- Where: on the two pins of a friction hinge that holds a tilting screen. Each pin carries a stack: acetal friction washer, this part, two disc springs, this part again, nut with its washer.
- Why it is needed: tilting drags the acetal washer round, and that must not reach the nut.
- Pin, measured from its head: journal 7.95 mm across up to 12.4 mm, with two flats 6.2 mm apart from 7.5 mm on; then an M6 thread.
- The acetal washer, 18 mm across, ends at 8 mm. The springs, 18 mm across, take 2 mm when set, and press with their outer rims.
- Force 400 N; drag about 0.5 N m.
- Needed: 200 a year.

The washer must slide along the pin but not turn on it, so its hole copies the pin's two flats: 8.2 mm across the round and 6.4 mm across the flats, with 0.2 mm of play. The laser cuts that shape as easily as a round hole.

The outside is 18 mm, because the disc springs press with their rims, and a smaller washer would leave them hanging over.

The pin settles the thickness. Two washers and the springs must end beyond the journal at 12.4 mm, or the nut would clamp on its shoulder; that needs more than 1.2 mm. Above 2.4 mm, the outer washer would miss the flats. At 1.5 mm the stack ends at 13 mm.

Drag of 0.5 N m puts about 100 N on each side of the flats, which stainless 304 bears. Tumbling smooths the face that the acetal rubs on.

The part in build123d (millimetres):

```python
"""Thrust washer."""

from build123d import *

ON_BASE = (Align.CENTER, Align.CENTER, Align.MIN)
PIN_FLATS = 6.2
FLATS_PLAY = 0.2
THRUST_WASHER = 1.5
FRICTION_WASHER = (18, 8.2, 1.5)

outside, bore, _ = FRICTION_WASHER
with BuildPart() as washer:
    Cylinder(outside / 2, THRUST_WASHER, align=ON_BASE)
    with BuildSketch():
        Circle(bore / 2)
        Rectangle(bore, PIN_FLATS + FLATS_PLAY, mode=Mode.INTERSECT)
    extrude(amount=THRUST_WASHER, mode=Mode.SUBTRACT)

result = washer.part
```
